When a pipe crawler's operator selects high gear, a sliding gear moves sideways into this pinion, which sits fixed on the gearbox's input shaft.

- Shaft: seat of 8.52 mm, 6.7 long, behind a collar 10 mm across. Distances run from the collar's face.
- A bearing's inner ring, 8 mm bore, starts at 7.5.
- Mating gear: module 0.7, 30 teeth, 7 wide, 21 mm from the shaft's axis. In mesh it lies from 0 to 7; it enters from the collar's side. The ends of its teeth that enter first are pointed, by a 90 degree groove, 1.25 mm deep, along each gap.
- Ratio 1:1.
- The gears are shifted by hand at standstill, so teeth may meet end to end.
- Torque 3 N m at most, at 167 rpm, in grease.
- 300 are needed a year.

The 21 mm centres and the 1:1 ratio give 30 teeth of module 0.7. The tooth force is 3 / 0.0105 = 286 N, which bends the roots by about 200 MPa over the shortened face. The harder duty is at the tooth ends, which are knocked in shifting. So the pinion is of 16MnCr5, hobbed and case-hardened.

On the side where the gear enters, a 90 degree groove, 1.25 mm deep, runs along each tooth gap. It leaves the teeth pointed, so that they part the other gear's teeth instead of standing on them.

A key would weaken so small a shaft. The bore is ground to 8.5 mm and pressed onto the 8.52 mm seat. The fit's pressure of about 200 MPa holds some 15 N m, five times the load. A 10 mm boss, 0.4 mm long, keeps the teeth off the bearing.

The model, in CadQuery:

```python
"""High pinion."""

from math import acos, cos, pi, radians, sin, tan
import cadquery as cq

BOX_BACKLASH = 0.15  # of a module
BOX_MODULE = 0.7
HIGH_TEETH = 30
BOX_WIDTH = 7
BOX_GAP = 0.5
BOX_PINION_BORE = 8.5
BOX_PINION_BOSS = (10, BOX_GAP - 0.1)
POINT_DEPTH = 1.25  # a 90 degree groove along each gap points the ends of the teeth that enter first


def involute(module, teeth, backlash):
    """Radius and half angle of a tooth: where its curve starts, on the pitch circle and at its tip."""
    pitch = module * teeth / 2
    base = pitch * cos(radians(20))

    def half_angle(r):
        pressure = acos(min(base / r, 1))
        return (pi - backlash) / (2 * teeth) + tan(radians(20)) - radians(20) - tan(pressure) + pressure

    return [(r, half_angle(r)) for r in (max(base, pitch - module), pitch, pitch + module)]


def polar(radius, angle):
    return radius * cos(angle), radius * sin(angle)


def gear_outline(module, teeth, backlash):
    """Involute teeth, the first on +X."""
    start, pitch, tip = involute(module, teeth, backlash)
    step = 2 * pi / teeth

    def at(p, side, turn):
        return polar(p[0], turn * step + side * p[1])

    outline = cq.Workplane("XY").moveTo(*at(start, -1, 0))
    for k in range(teeth):
        outline = (
            outline.threePointArc(at(pitch, -1, k), at(tip, -1, k))
            .lineTo(*at(tip, 1, k))
            .threePointArc(at(pitch, 1, k), at(start, 1, k))
            .threePointArc(polar(pitch[0] - 1.25 * module, (k + 0.5) * step), at(start, -1, k + 1))
        )
    return outline.close()


def pointing_span(teeth):
    """From where to where, measured from the axis, a gap is grooved."""
    return BOX_MODULE * (teeth / 2 - 1), BOX_MODULE * (teeth / 2 + 2)


def pointed_teeth(teeth):
    """A gear of the two-speed box; its teeth are pointed at z = 0."""
    (start, end), over = pointing_span(teeth), 0.05
    section = cq.Workplane("YZ", origin=(start, 0, 0))
    groove_end = (
        section.polyline([(0, -over), (POINT_DEPTH + over, -over), (0, POINT_DEPTH)])
        .close()
        .revolve(180, (0, 0), (0, 1))
    )
    groove = (
        cq.Workplane("YZ", origin=(start, 0, 0))
        .polyline([(-POINT_DEPTH - over, -over), (POINT_DEPTH + over, -over), (0, POINT_DEPTH)])
        .close()
        .extrude(end - start)
        .union(groove_end)
        .val()
    )
    grooves = cq.Workplane("XY").newObject(
        [groove.rotate((0, 0, 0), (0, 0, 1), (k + 0.5) * 360 / teeth) for k in range(teeth)]
    )
    gear = gear_outline(BOX_MODULE, teeth, BOX_BACKLASH).extrude(BOX_WIDTH)
    return gear.cut(grooves, clean=False)


boss = cq.Workplane("XY", origin=(0, 0, BOX_WIDTH)).circle(BOX_PINION_BOSS[0] / 2).extrude(BOX_PINION_BOSS[1])
bore = cq.Workplane("XY").circle(BOX_PINION_BORE / 2).extrude(2 * BOX_WIDTH)

result = pointed_teeth(HIGH_TEETH).union(boss, clean=False).cut(bore, clean=False)
```
